This block carries a press brake punch: 150 kN pushes up on its underside, 7 mm behind its front face, and a wedge 29 mm deep takes the load on top. Heights are from the underside, sideways positions from the middle. The wedge's 1 in 32 face lies at 83.1 mm in the middle and falls to the right. The 13 mm punch tang bears on the front up to 30 mm. Above 33 mm a 13 mm plate, 150 mm long, lies on the same face, with M10 threads at ±62, height 61, and 6 mm dowels at ±65, height 43. Three M10 x 55 screws at 0 and ±48, height 46, pull forwards with about 1.4 kN each; their heads seat 20 mm in front. At height 67.2 sits a pad with a flange 26 x 3 mm and a spigot 12 x 10 mm behind it, on springs 25 mm across and 7.2 mm high as fitted. Bent sheet rises close behind the punch.

The block works mostly in compression and has a few accurate faces, so I mill it from 42CrMo4 bar, induction harden the load and locating faces, and grind the three working faces. It is 150 mm long and 29 mm deep, like its neighbours. The underside keeps a face 14 x 148 mm, which gives 150,000 / 2,072 = 72 MPa on average; behind it a 14 x 33 mm bevel makes room for bent sheet.

The screw threads start 12 mm in, clear of the hardened front, and still have 17 mm. Rear counterbores 15 mm deep let M10 x 25 bolts reach 11 mm into the plate. The spring bore is 26.5 mm across and 10.2 mm deep, exactly flange plus springs, and a 13 mm bore goes on to 14 mm for the spigot. Dowel holes are reamed 12 mm deep to a floor, with a 4 mm vent through which a drift can push the dowel out. A 1 mm chamfer round the front leads the punch in and clears the root of its tang.

The part in OpenSCAD (millimetres):

```openscad
// Body.

$fn = 96;

LENGTH = 150;
EDGE = 1;
HEIGHT = 100;  // load face to beam
DEPTH = 29;  // body and wedge, front to back
M10 = 10;
M10_CLEAR = 11;
M10_BORE = 18;
DOWEL_PRESS = 5.99;
DOWEL_CORE = 5.8;
DOWEL_FLOOR = 0.6;  // a vented flat floor just past the reamer stops each pin
DOWEL_VENT = 4;
WEDGE_L = 170;
WEDGE_H = 20;
SLOPE = 1 / 32;
WEDGE_X = 15.5;  // set to zero on its scale
BODY_TOP = HEIGHT - WEDGE_H + (WEDGE_X + WEDGE_L / 2) * SLOPE;  // at its middle
FOOT_W = 15;
BEVEL_Z = 33;
BOLTS = [[-62, 61], [62, 61]];
BOLT_SEAT_Y = 14;
DOWELS = [[-65, 43], [65, 43]];
DOWEL_IN_BODY = 12;
PIVOT_RELIEF = 12;  // plain bore ahead of the pivot threads
LEVER_Z = 67.2;
PIVOT_PITCH = 48;
PIVOT_Z = 46;
PIVOTS = [for (i = [-1, 0, 1]) [i * PIVOT_PITCH, PIVOT_Z]];
DISCS = 4;
DISC_FREE = 2.05;
DISC_PRELOAD = 0.25;
DISC_H = DISC_FREE - DISC_PRELOAD;
FLANGE_T = 3;
SPIGOT_L = 10;
STACK_BORE = 26.5;
SPIGOT_BORE = 13;
SPIGOT_DEPTH = FLANGE_T + SPIGOT_L + 1;  // the spigot passes through the whole free stack
STACK_DEPTH = FLANGE_T + DISCS * DISC_H;
eps = 0.01;

// Extrudes an x, z profile forward from the back face.
module from_back(length) {
    translate([0, DEPTH, 0])
        rotate([90, 0, 0])
            linear_extrude(length)
                children();
}

// Holes along y, at x, z points.
module drill(points, d, y0, y1) {
    for (p = points)
        translate([p[0], y0, p[1]])
            rotate([-90, 0, 0])
                cylinder(d = d, h = y1 - y0);
}

// Reamed from the joint between body and mounting plate; a drift reaches the dowel through the vent.
module dowel_holes(d, end, far_face) {
    drill(DOWELS, d, -eps, end);
    drill(DOWELS, DOWEL_CORE, -eps, end + DOWEL_FLOOR);
    drill(DOWELS, DOWEL_VENT, -eps, far_face + eps);
}

module body_outline() {
    x = LENGTH / 2;
    left = BODY_TOP + x * SLOPE;
    right = BODY_TOP - x * SLOPE;
    run = EDGE / sqrt(1 + SLOPE * SLOPE);  // EDGE measured along the sloping top
    rise = run * SLOPE;
    polygon([
        [-x + EDGE, 0], [x - EDGE, 0],
        [x, EDGE], [x, right - EDGE],
        [x - run, right + rise], [-x + run, left - rise],
        [-x, left - EDGE], [-x, EDGE]
    ]);
}

// Back bevel, room for the bent flange.
module back_bevel() {
    over = 0.1;  // extends the cut along its own slope
    dy = over * (DEPTH - FOOT_W);
    dz = over * BEVEL_Z;
    rotate([90, 0, 90])
        linear_extrude(LENGTH + 2, center = true)
            polygon([
                [FOOT_W - dy, -dz],
                [DEPTH + dy, -dz],
                [DEPTH + dy, BEVEL_Z + dz]
            ]);
}

module body() {
    difference() {
        hull() {
            from_back(DEPTH - EDGE) body_outline();
            // leads the punch in and clears the root of its tang
            from_back(DEPTH) offset(delta = -EDGE) body_outline();
        }
        back_bevel();
        drill(PIVOTS, M10, -eps, DEPTH + eps);
        drill(PIVOTS, M10_CLEAR, -eps, PIVOT_RELIEF);
        drill(BOLTS, M10_CLEAR, -eps, DEPTH + eps);
        drill(BOLTS, M10_BORE, BOLT_SEAT_Y, DEPTH + eps);
        dowel_holes(DOWEL_PRESS, DOWEL_IN_BODY, DEPTH);
        drill([[0, LEVER_Z]], STACK_BORE, -eps, STACK_DEPTH);
        drill([[0, LEVER_Z]], SPIGOT_BORE, -eps, SPIGOT_DEPTH);
    }
}

body();
```
